- Keep rain, dust and noise out round the door of an excavator's cab.
- Doorway, corners given as x, z in mm: (−305, 1,110), (375, 1,110), (375, 2,555), (−204, 2,555), rounded by 50, 30, 30 and 80 mm in that order.
- The wall round it is steel sheet, mostly curved in plan to a radius of 900 mm. The narrowest strip beside the doorway is 39 mm.
- The shut door's inner face stands 6 mm off the wall and overlaps the doorway by 24 mm all round.
- The door comes to the wall from outside and is pulled shut by hand, so closing must stay light.
- Wet, sun and frost; one per machine, 600 a year.

The shut door leaves 6 mm, so the seal has to be thicker than that when free, and soft. I choose a hollow box-section of soft closed-cell EPDM foam, 8 mm high and 10 mm wide, with walls of 1 mm. The door squeezes it by 2 mm, a quarter of its height, which takes up unevenness in the sheet.

Solid foam would be far too stiff to close by hand. Even soft closed-cell rubber foam takes about 15 kPa at that squeeze, and over 4.15 m × 18 mm, or 0.075 m², that makes 1.1 kN; a solid strip only 10 mm wide would still take 0.6 kN. Open-cell foam soft enough for a hand would let the rain through. In the hollow section only the two side walls stand between the cab and the door: 15 kPa on 2 × 1 mm is 30 N per metre, or about 125 N in all, which one hand can pull. The order therefore allows at most 30 N per metre at 2 mm of squeeze; a stock D-section of the same height and width that keeps to this does as well. Air shut in the hollow would push back too, so three 3 mm holes under the head let it out into the cab.

The seal is laid round the doorway in one length of about 4.1 m, and its ends are glued together in an upright, clear of the corners. Four strips would be simpler to lay but would leave joints at the corners, where water collects. The section bends easily to the 900 mm radius as it is glued on, so it needs no forming. At the tightest corners, 30 mm at the doorway, its sides stretch and shorten by 5 mm in 35, or 14%, so there it is eased round slowly, without a fold.

The inner edge follows the doorway exactly. The outer edge ends 14 mm inside the door's rim, so the door covers the whole seal and shelters it from sun and rain. On the narrowest strip of wall 29 mm remains free beside it.

The part in CadQuery (millimetres):

```python
"""Door seal."""

from math import asin, atan2, cos, degrees, dist, radians, sin
import cadquery as cq


def polar(r, angle, about=(0, 0)):
    return about[0] + r * cos(radians(angle)), about[1] + r * sin(radians(angle))


def bearing(a, b):
    return degrees(atan2(b[1] - a[1], b[0] - a[0]))


CAB_Y = -625
SIDE_C = (100, -180)
SIDE_R = 900
DOORWAY = [(-305, 1110, 50), (375, 1110, 30), (375, 2555, 30), (-204, 2555, 80)]
SEAL_FREE, SEAL_W, SEAL_WALL, VENT_D = 8, 10, 1, 3


def through_side(shift=0):
    """The doorway, grown by shift all round, as a block through the side wall."""
    y = CAB_Y - 150
    profile = cq.Workplane("XZ", origin=(0, y, 0)).polyline([(x, z) for x, z, r in DOORWAY]).close()
    if shift:
        profile = profile.offset2D(shift, "intersection")
    block = profile.extrude(500)
    for x, z, r in DOORWAY:
        corner = cq.selectors.NearestToPointSelector((x, y - 250, z))
        block = block.edges("|Y").edges(corner).fillet(r + shift)
    return block


# The side wall runs straight from its front end, then bends round SIDE_C
start = (-360, CAB_Y - 350)
way = bearing(start, SIDE_C) - degrees(asin(SIDE_R / dist(start, SIDE_C)))
outward = cq.Vector(*polar(1, way - 90), 0)


def wall(grown=0):
    """The side wall as a block, with its outer face moved out by grown."""
    r = SIDE_R + grown
    return (
        cq.Workplane("XY")
        .moveTo(*polar(grown, way - 90, start))
        .lineTo(*polar(r, way - 90, SIDE_C))
        .threePointArc(polar(r, -90, SIDE_C), polar(r, -65, SIDE_C))
        .lineTo(*SIDE_C)
        .close()
        .extrude(3000)
    )


def ring(inner, outer, height):
    """A ring that stands square on the wall, between two distances from the doorway."""
    # The strip of wall surface around the doorway
    strip = wall().intersect(through_side(outer)).cut(through_side(inner))
    flat = strip.faces(cq.selectors.ParallelDirSelector(outward)).val()
    curved = strip.faces("%CYLINDER").filter(lambda f: f.BoundingBox().zlen > 1000).val()
    return cq.Workplane(obj=cq.Solid.extrudeLinear(flat, outward * height)).union(
        cq.Workplane(obj=curved.thicken(height))
    )


# The hollow leaves a foot, two side walls and a back
hollow = ring(SEAL_WALL, SEAL_W - SEAL_WALL, SEAL_FREE - SEAL_WALL).cut(wall(SEAL_WALL))

# Vents under the head let the hollow's air out into the cab
vents = (
    cq.Workplane("XY", origin=(0, 0, DOORWAY[2][1] - 1))
    .pushPoints([polar(SIDE_R + SEAL_FREE / 2, a, SIDE_C) for a in (-100, -90, -80)])
    .circle(VENT_D / 2)
    .extrude(SEAL_W / 2)
)

result = ring(0, SEAL_W, SEAL_FREE).cut(hollow).cut(vents)
```
